- Closes the rear of a robot arm's square frame, and anchors the cylinder that extends the arm.
- **Datum:** the arm's centre line, with w across and n up.
- **Frame in front:** 25.4 mm square tubes forming a square of 153.4 mm outside. Its upright tubes are centred at w = ±64.
- **Hinge lugs behind:** centred at w = ±64, each with a foot 12 mm wide and 60 mm high. M5 bolts at n = ±20 pass through tube and plate into threads in the lug.
- **Cylinder coupling:** an M8 stud 18 mm long at the centre, with a nut behind the plate.
- **Load:** the cylinder pushes rearward with 235 N and pulls with 200 N.
- Weight is critical on this robot.
- One per year.

The cylinder pushes at the centre while the lugs hold the plate at each side, so the plate works as a beam 128 mm long. A band 32 mm high is left across the middle. Less the 9 mm stud hole, its section is 23 × 6² / 6 = 138 mm³. The stress is 235 × 128 / 4 / 138 = 54 MPa, well within 6061-T6.

At 6 mm thick, the plate also leaves enough of the 18 mm stud for a locking nut. Above and below the band, windows of 90 × 34 mm remove nearly 100 g. They stop short of the lugs and leave a border that covers the tubes.

The outline matches the frame at 153.4 mm square, with 4 mm corners. Four 5.5 mm holes take the lug bolts. Everything is cut through from one side, so the plate is milled in one set-up.

The part in CadQuery (millimetres):

```python
"""Arm plate."""

import cadquery as cq

SIDES = ENDS = (-1, 1)
CLEAR = {3: 3.4, 4: 4.5, 5: 5.5, 6: 6.6, 8: 9, 10: 11}
TUBE = 25.4
PLATE = 6
ARM_RAILS = 64
LUG_BOLTS = 40


windows = (
    cq.Workplane("XY")
    .pushPoints([(0, k * 33) for k in ENDS])
    .rect(90, 34)
    .extrude(PLATE)
    .edges("|Z")
    .fillet(8)
)

plate = (
    cq.Workplane("XY")
    .box(2 * ARM_RAILS + TUBE, 2 * ARM_RAILS + TUBE, PLATE, centered=(True, True, False))
    .edges("|Z")
    .fillet(4)
    .faces(">Z")
    .workplane(origin=(0, 0, PLATE))
    .hole(CLEAR[8])
    .pushPoints([(s * ARM_RAILS, k * LUG_BOLTS / 2) for s in SIDES for k in ENDS])
    .hole(CLEAR[5])
    .cut(windows)
)

result = plate
```
